Aluminium decks close the electrics pods of an outdoor carrier that gets hosed down. This part is the screw point under each deck.

- It is fixed in a 3 mm steel ledge, whose hole is cut to suit.
- On the ledge lies a foam gasket, 6 mm thick when free. The tightened deck must squeeze it by a third, the same at every screw, however hard the fitter pulls.
- The deck is 2.5 mm thick and held by an M4 countersunk screw, which reaches 7.6 mm below the deck's top.
- The gasket's seat on the ledge is 18 mm wide, with the screw on its middle, and needs gasket on both sides of the part. The deck's edge stands 2 mm inside the seat's outer edge.
- No water may get into the pod along the thread.
- Decks come off for service many times.
- Yearly need: 5,600.

The part has to be a stop as well as a nut. Its head stands 4 mm above the ledge, so the deck lands metal to metal when the 6 mm foam is a third flat, and more torque changes nothing.

The head is 10 mm across, which leaves 4 mm of the 18 mm seat on each side. The deck presses all 4 mm of gasket toward the pod's opening, but only 2 mm on the outside, where its edge stands back. An 8 mm shank drops through the ledge and stands 3 mm proud below, where it is welded all round, away from the sealing face. A gap in that weld would let in water that creeps past the screw's head and down the outside of the boss. The step between head and shank sets the height without a jig.

The M4 hole is blind, 8.5 mm deep with a 1.5 mm floor, so water in the thread goes no further. The screw reaches 5.1 mm into it, more than its own diameter. A clinch nut in the ledge would be cheaper, but it is open below and sets no height.

S235 bar is turned, drilled and tapped in one chucking. The thread is masked from powder.

The part in FreeCAD (millimetres):

```python
"""Deck boss."""

import math

import FreeCAD as App
import Part
from FreeCAD import Vector

GASKET_FITTED = 4
DECK_BOSS = (4, 10, 8, GASKET_FITTED, 10)


def chamfered(profile):
    """A turned profile of (diameter, z) corners, in which a third number chamfers that corner, as (radius, z)."""
    points, out = [(c[0] / 2, c[1]) for c in profile], []
    for k, (corner, (r, z)) in enumerate(zip(profile, points)):
        for r2, z2 in (points[k - 1], points[(k + 1) % len(points)]) if len(corner) > 2 else ():
            share = corner[2] / math.hypot(r2 - r, z2 - z)
            out.append((r + (r2 - r) * share, z + (z2 - z) * share))
        if len(corner) == 2:
            out.append((r, z))
    return out


def half_section(profile):
    points = [Vector(r, 0, z) for r, z in chamfered(profile)]
    return Part.Face(Part.makePolygon(points + points[:1]))


def boss_profile(size, head, shank, height, length):
    """A blind, tapped weld boss. A cover is screwed down hard on its head, which sets the gasket's squeeze, and no water follows the thread in."""
    floor = height - length + 1.5
    return [(0, height - length), (shank, height - length, 0.5), (shank, 0), (head, 0), (head, height, 0.3), (size, height), (size, floor), (0, floor)]


DECK_BOSS_PROFILE = boss_profile(*DECK_BOSS)
profile = DECK_BOSS_PROFILE

piece = half_section(profile).revolve(Vector(0, 0, 0), Vector(0, 0, 1), 360)

result = piece
Part.show(result)
```
